This is the upright side of a small robot's body box, and it carries two legs. Front and rear should be the same part. Datum: its middle, x along the body, z up.

- Floor and roof meet its inner face. They have 2.1 mm pegs, 2.5 long, at (±8, ±28) and 1.7 mm screw pilots at (±43, ±31).
- Two printed leg mounts sit on the outer face. Each has M2 threads at x = ±22.5 and ±38.5, z = 10 and -6, and 3 mm pegs, 2.5 long, at x = ±22.5 and ±38.5, z = 2. Peg spacing may be a few tenths out.
- A battery plug, 10.2 x 5.2 mm, must pass through the rear wall, above the mounts and left or right of the middle.

Each mount brings up to 2.1 N·m, tipping about x. Dry rooms, knocks from furniture. 10 a year.

Everything here is a hole in a flat plate, so it is milled from 3 mm ABS sheet, 92 x 68 mm. A 2 mm cutter reaches every hole and corner. It is not laser-cut: ABS melts at the edges, catches fire easily and gives off hydrogen cyanide. The thickness leaves the mounts' 2.5 mm pegs 0.5 mm short of the inner face.

The 2.1 N·m tips each mount over screw rows 16 mm apart: 2.1 / 0.016 = 131 N, or about 65 N on each of two screws.

For each mount the inner peg has a round 3.2 mm hole and the outer one a slot 3.8 x 3.2. The round hole fixes the position; the slot takes up the error in peg spacing and still stops rotation.

The plug passes through a 12 x 6 slot at z = 24.3. There is one on each side, at x = ±24, so that the wall fits either way round. Screw holes are 2.4 mm. Three windows and a pattern of further small holes complete it.

The part in CadQuery (millimetres):

```python
"""Wall, drawn flat: y is up (the brief's z), and z runs outward from the inner face at z = 0."""

import cadquery as cq

PEG_D = 3
PEG_PLAY = 0.2
GRID = 8  # servos, brackets and plates share one grid of holes
SQUARE = [(a * GRID, b * GRID) for a in (1, -1) for b in (1, -1)]
CROSS = [(GRID, 0), (0, GRID), (-GRID, 0), (0, -GRID)]  # a mount's pegs stand at the first and third
FLANGE_X = [5.5 + k * GRID for k in range(4)]
MOUNT_X = FLANGE_X[2]
FRAME_L = 92
FRAME_H = 68
WALL_T = 3
WALL_HOLE = 2.4
HIP_RISE = 2  # of the hips above its middle
DECK_T = 6
CORNER_X, CORNER_Z = FRAME_L / 2 - DECK_T / 2, FRAME_H / 2 - DECK_T / 2
DECK_Z = FRAME_H / 2 - DECK_T
PEG_SLOT = 3.8  # a hip mount's inner peg stands in a hole, its outer one in a slot of this length
WINDOW, WINDOW_Z = (10.5, 6.5, 2), (20.5, 0, -20.5)
SLOT, SLOT_X, SLOT_Z = (12, 6, 1), 24, 24.3  # the battery plug passes through
WALL_GRID = [(0, 12), (0, 8), (0, -8), (0, -12), (0, -28), (8, 13), (8, 8), (8, -8), (8, -12), (8, -20), (17, 30), (25, 30), (33, 30)]
WALL_PORTS, WALL_PORT_D = [(12.5, 24.5), (12.5, 17), (12.5, 3)], 3
HIP_X = 52


def corners(x, y):
    return [(a * x, b * y) for a in (1, -1) for b in (1, -1)]


def rounded(length, height, radius, points):
    return cq.Workplane("XY").pushPoints(points).rect(length, height).extrude(WALL_T).edges("|Z").fillet(radius)


mounts, pegs = ([(side * (HIP_X - MOUNT_X + x), HIP_RISE + z) for side in (1, -1) for x, z in holes] for holes in (SQUARE, CROSS[0::2]))
wall = (
    rounded(FRAME_L, FRAME_H, 1, [(0, 0)])
    .cut(rounded(*WINDOW, [(0, z) for z in WINDOW_Z]))
    .cut(rounded(*SLOT, [(SLOT_X, SLOT_Z), (-SLOT_X, SLOT_Z)]))
    .faces(">Z")
    .workplane(origin=(0, 0, WALL_T))
    .pushPoints([*corners(CORNER_X, CORNER_Z), *corners(GRID, DECK_Z), *mounts, *sorted({(side * x, z) for x, z in WALL_GRID for side in (1, -1)})])
    .hole(WALL_HOLE)
    .pushPoints([(side * x, z) for x, z in WALL_PORTS for side in (1, -1)])
    .hole(WALL_PORT_D)
    .pushPoints(pegs[1::2])
    .hole(PEG_D + PEG_PLAY)
    .pushPoints(pegs[0::2])
    .slot2D(PEG_SLOT, PEG_D + PEG_PLAY)
    .cutThruAll()
)

result = wall
```
